- Four of these form the legs of the column that carries a serving robot's torso, arms and trays.
- They stand on a steel plate and are capped by another, 593 mm above it, both horizontal and welded on.
- On each tube's axis the lower plate has a 6.5 mm hole and the upper one a tapped M5 hole, both open during welding.
- Their axes form a rectangle, 110 mm across and 70 mm fore and aft.
- A sheet panel and a sheet hood are welded to the backs of the rear two.
- An electrical box hangs between the rear pair and reaches 38 mm to each side of the middle.
- Load at the upper plate: 75 N m tipping forward and 60 N sideways.
- The robot has a mass limit, so weight counts. Indoors, inside a cover.
- 2400 a year.

Bought 20 x 20 x 1.5 mm square tube needs only two saw cuts, to 593 mm. Its flat backs take the welded panel and hood without fitting, which round tube wouldn't. The inner faces stand 45 mm from the middle, 7 mm clear of the electrical box.

Strength hardly matters. The forward moment becomes 75 / 0.07 / 2 = 540 N along each tube, about 5 MPa. The sideways push, shared by four tubes held at both ends, bends each with 15 N x 296 mm = 4.4 N m, about 7 MPa. The column then sways by some 0.2 mm. A thicker wall would only add mass.

Mild steel welds to the plates without preparation, and the finished column is powder-coated as one piece. The plates' holes let the hot air out of each tube, so it needs no vent of its own.

The model, in FreeCAD:

```python
"""Upright."""

import FreeCAD as App
import Part
from FreeCAD import Vector

HEM_Z = 30  # top of the robot's bottom plate, above the floor
WAIST_Z = 905  # top of the waist plate
MIDDLE_T = 2
TOP_T = 4
WAIST_T = 6
POST_L = 135
MIDDLE_Z = HEM_Z + POST_L
DECK_Z = MIDDLE_Z + MIDDLE_T
TOP_Z = DECK_Z + POST_L
COLUMN_Z = TOP_Z + TOP_T
UPRIGHT, UPRIGHT_WALL = 20, 1.5
UPRIGHT_L = WAIST_Z - WAIST_T - COLUMN_Z
size = UPRIGHT
wall = UPRIGHT_WALL
length = UPRIGHT_L


def rounded_bar(side, radius):
    """Square bar centred on the Z axis, with its long edges rounded."""
    bar = Part.makeBox(side, side, length, Vector(-side / 2, -side / 2, 0))
    long_edges = [e for e in bar.Edges if e.BoundBox.ZLength > length / 2]
    return bar.makeFillet(radius, long_edges)


tube = rounded_bar(size, wall + 1).cut(rounded_bar(size - 2 * wall, 1))

result = tube
Part.show(result)
```
